Two of these carry a 50 g recording camera on a quadcopter, 10,000 a year in all. They keep rotor shake out of the picture: at 200 Hz and above, no more than a quarter may pass.

From the upper face of the deck:
- The deck is 1.5 mm thick. Its opening is an hourglass with a damper in each wide end, where the four flanks leave 8.5 mm.
- The camera's plate, also 1.5 mm thick, has its underside 4 mm up. One window in it, 8.5 mm wide and 26.5 mm long, takes a damper at each end.
- The two dampers stand 18 mm apart, so each may be up to 16 mm across.

The damper must hold both plates without glue or screws, go in by hand, and not let the camera go when the craft rolls or tumbles. It sees sun, cold and grit.

To pass a quarter at 200 Hz, the camera must bounce below about 90 Hz. A solid plug would fail: at 1.5 MPa, 100 mm² and 4.2 mm tall it gives 36 N/mm, and a pair under 50 g rings near 190 Hz. So the damper is a hollow ball, 11.5 mm across with a 0.8 mm wall, in natural rubber of 40 Shore A. I estimate 13 N/mm for the pair, about 80 Hz, to be tested.

Each end has a groove 1.3 mm wide that pinches its 1.5 mm plate, and an 8.8 mm neck squeezed in the 8.5 mm seat. The end flanges, 11.5 mm across, overlap the seat by 1.5 mm a side, but in the camera's plate the side toward the other damper is open. They fold through by hand; their hold in a tumble needs a test.

It is compression moulded round a bulbed core. The lower end is open to 6.8 mm, so the 9.9 mm bulb strips out with the rubber stretched by less than half. The upper flange has only a 3.2 mm bore. Natural rubber ages in sun, so dampers are a spare part.

The model, in FreeCAD:

```python
"""Damper. The origin is its middle, 2 mm above the deck's upper face; +Z is up, and the wide mouth is at the lower end."""

import math

import FreeCAD as App
import Part
from FreeCAD import Vector

PLATE_T = 1.5
DAMPER_SEAT_D = 8.5  # what the flanks of the deck's opening and the camera plate's long window leave for the neck
CAMERA_GAP = 4  # over the deck, with both dampers pushed home in both plates; laid on loosely it lies 3.4 higher
DAMPER_D, DAMPER_FLANGE_T, DAMPER_EDGE_R = 11.5, 2, 0.5
DAMPER_NECK_D = DAMPER_SEAT_D + 0.3  # squeezed in its seat
DAMPER_PINCH = 0.2  # each groove is so much narrower than its plate
DAMPER_SHOULDER_D, DAMPER_BELLY_D, DAMPER_WALL = 10.5, 11.5, 0.8
DAMPER_BORE = 3.2
DAMPER_MOUTH_D = 6.8  # in the lower end, which strips off the mould's core
DAMPER_BELLY_H = CAMERA_GAP + DAMPER_PINCH
DAMPER_H = DAMPER_BELLY_H + 2 * (PLATE_T - DAMPER_PINCH + DAMPER_FLANGE_T)


def point(x, z):
    """A corner of the section."""
    return [Vector(x, 0, z)]


def arc(x, z, radius, start, end):
    """Start, middle and end of an arc about (x, z), with its angles in degrees from +X towards +Z."""
    angles = [math.radians(a) for a in (start, (start + end) / 2, end)]
    return [Vector(x + radius * math.cos(a), 0, z + radius * math.sin(a)) for a in angles]


r = DAMPER_EDGE_R
top = DAMPER_H / 2
groove = top - DAMPER_FLANGE_T
shoulder = DAMPER_BELLY_H / 2
cavity = shoulder - DAMPER_WALL
flange_x = DAMPER_D / 2 - r
neck_x = DAMPER_NECK_D / 2
mouth_x = DAMPER_MOUTH_D / 2
bore_x = DAMPER_BORE / 2

# The belly's arc, and the cavity's arc about the same centre
bulge = (DAMPER_BELLY_D - DAMPER_SHOULDER_D) / 2
belly_r = (shoulder**2 + bulge**2) / (2 * bulge)
belly_x = DAMPER_BELLY_D / 2 - belly_r
belly_a = math.degrees(math.asin(shoulder / belly_r))
cavity_r = belly_r - DAMPER_WALL

# The rounding between the cavity's arc and its flat ends
corner_z = cavity - r
corner_x = belly_x + math.sqrt((cavity_r - r)**2 - corner_z**2)
corner_a = math.degrees(math.asin(corner_z / (cavity_r - r)))

outline = [
    point(bore_x, top),
    # upper flange
    arc(flange_x, top - r, r, 90, 0),
    arc(flange_x, groove + r, r, 0, -90),
    point(neck_x, groove),
    # belly
    point(neck_x, shoulder),
    arc(belly_x, 0, belly_r, belly_a, -belly_a),
    point(neck_x, -shoulder),
    # lower flange
    point(neck_x, -groove),
    arc(flange_x, -groove - r, r, 90, 0),
    arc(flange_x, -top + r, r, 0, -90),
    # mouth and cavity
    point(mouth_x, -top),
    arc(mouth_x + r, -cavity - r, r, 180, 90),
    arc(corner_x, -corner_z, r, -90, -corner_a),
    arc(belly_x, 0, cavity_r, -corner_a, corner_a),
    arc(corner_x, corner_z, r, corner_a, 90),
    arc(mouth_x + r, cavity + r, r, -90, -180),
    point(mouth_x, groove),
    # bore
    point(bore_x, groove),
]

edges = []
for piece, following in zip(outline, outline[1:] + outline[:1]):
    if len(piece) == 3:
        edges.append(Part.Arc(*piece).toShape())
    if piece[-1].distanceToPoint(following[0]) > 1e-6:
        edges.append(Part.LineSegment(piece[-1], following[0]).toShape())

section = Part.Face(Part.Wire(edges))
damper = section.revolve(Vector(0, 0, 0), Vector(0, 0, 1), 360)

result = damper
Part.show(result)
```
